- Closes the back of a vacuum chamber, carries its pipe ports and forms its rear foot.
- Datum: middle of the tube's end face; y across, z up; mm.
- Tube: 450 x 648 outside, 682 high over ribs 18 wide at y ±56 and ±156; end rebated 404 x 604 x 6 deep, corners R12. M6 threads at y ±56 and ±156, z ±332, and at y ±218, z 0 and ±240.
- The tube's tall sides would bow in 0.8 under vacuum; this part must prop them.
- Seal: O-ring 633.48 x 5.33.
- Bench: 365 below the datum.
- Ports on a grid of y 0, ±150 and z 0, ±218: KF16 at (150, 0), none at (-150, -218), KF40 at the other seven. Each takes an ISO 2861 centring ring and a stub, held by M5 screws that reach 9 in: four on a 72 circle, or three on 47 for KF16.
- Air load 26 kN. 100 a year.

I mill the wall from 6061-T6 precision plate, from both sides, because seal faces lie on both.

It is 15 mm thick at the rim and 20 over a spigot of 403.76 x 603.76 mm. The spigot enters the rebate with 0.12 mm of play a side and props the tube's walls. It also thickens the plate where it bends: without ports it would see about 20 MPa.

The seal groove is 4 mm deep, which squeezes the cord by 25%. Its inner wall follows the ring, since the air pushes the ring inwards. The 14 screw heads are sunk outside it.

Each port has its ISO recess in a face milled 0.3 mm below the brushed skin, so brushing cannot mark the seal face. The M5 holes are drilled 15 mm deep and leave a 5 mm floor, so none opens into the vacuum. The lower edge reaches the bench as a foot.

CAD program (CadQuery, mm):

```python
"""Rear wall, drawn lying flat from the datum: x is the brief's y, y is its z, and z points to the rear, out of the chamber."""

import math

import cadquery as cq

BORE_W = 400
BORE_H = 600
TUBE_W = 450
RIB_Y = (-156, -56, 56, 156)
REBATE = (BORE_W + 4, BORE_H + 4, 12)
HEIGHT = 730
PLATE_T = 15
PLATE_R = 5
SPIGOT_H, SPIGOT_PLAY = 5, 0.12  # on the rear wall; it props the tube's sides against the air
SPIGOT = (REBATE[0] - 2 * SPIGOT_PLAY, REBATE[1] - 2 * SPIGOT_PLAY, REBATE[2])
ROW_Z, COLUMN_Y, COLUMN_PITCH = 332, 218, 240
RIB_SCREWS = [(y, s * ROW_Z) for s in (1, -1) for y in RIB_Y]
REAR_SCREWS = RIB_SCREWS + [(s * COLUMN_Y, k * COLUMN_PITCH) for s in (1, -1) for k in (-1, 0, 1)]
CORE = {4: 3.3, 5: 4.2, 6: 5, 8: 6.8}
CLEAR = {4: 4.5, 5: 5.5, 6: 6.6, 8: 9}
COUNTERBORE = {5: (9.5, 5), 6: (11, 6.5), 8: (15, 8.5)}
BLIND = {4: (9.5, 12), 5: (10.5, 15), 6: (14, 17), 8: (14.5, 16.5)}  # depth of thread and of drill
CORD, GLAND, GROOVE_W = 5.33, 4, 7.2
SEAL_OUT, SEAL_R = 8, 18  # middle of the cord from the bore, and its corners
SEAL_W, SEAL_H = BORE_W + 2 * SEAL_OUT, BORE_H + 2 * SEAL_OUT
KF = {40: (55, 41.2, 44.5), 16: (30, 17.2, 20)}
KF_RECESS = 2.5
KF_SINK, KF_SEAT_OVER = 0.3, 1  # each seal face in the wall is milled below the brushed skin
PORT_Y, PORT_Z = 150, 218
PORTS = {40: [(i * PORT_Y, k * PORT_Z) for k in (1, 0, -1) for i in (-1, 0, 1) if (i, k) not in ((1, 0), (-1, -1))],
         16: [(PORT_Y, 0)]}
CLAW_ANGLES = {40: (0, 90, 180, 270), 16: (30, 150, 270)}
CLAW_SCREW = 8.5
EDGE = 0.5  # chamfer on the spigot


def claw_places(size):
    """Screw holes for the claws that hold the stubs."""
    r = KF[size][0] / 2 + CLAW_SCREW
    return [(x + r * math.cos(math.radians(a)), y + r * math.sin(math.radians(a)))
            for a in CLAW_ANGLES[size] for x, y in PORTS[size]]


def seal_course(out=0):
    """Width, height and corner radius of a line that runs beside the middle of the cord."""
    return SEAL_W + 2 * out, SEAL_H + 2 * out, SEAL_R + out


def rounded_plate(width, height, radius, thickness):
    return cq.Workplane().box(width, height, thickness, centered=(True, True, False)).edges("|Z").fillet(radius)


def on_top(body, points):
    return body.faces(">Z").workplane(origin=(0, 0, PLATE_T)).pushPoints(points)


def blind_thread(body, points, d):
    body = on_top(body, points).hole(d, BLIND[d][0])
    return on_top(body, points).hole(CORE[d], BLIND[d][1])


def sunk_hole(body, points, d):
    return on_top(body, points).cboreHole(CLEAR[d], *COUNTERBORE[d])


spigot = rounded_plate(*SPIGOT, SPIGOT_H).faces("<Z").chamfer(EDGE).translate((0, 0, -SPIGOT_H))
wall = rounded_plate(TUBE_W, HEIGHT, PLATE_R, PLATE_T).union(spigot)

# the ring hugs the groove's inner wall, where the air pushes it
groove = rounded_plate(*seal_course(GROOVE_W - CORD / 2), GLAND).cut(rounded_plate(*seal_course(-CORD / 2), GLAND))
wall = wall.cut(groove)

wall = sunk_hole(wall, REAR_SCREWS, 6)
for size, ports in PORTS.items():
    # ISO 2861 recess for the centring ring
    wall = on_top(wall, ports).cboreHole(size, KF[size][1], KF_SINK + KF_RECESS)
    wall = on_top(wall, ports).hole(KF[size][0] + KF_SEAT_OVER, KF_SINK)
    wall = blind_thread(wall, claw_places(size), 5)

result = wall
```
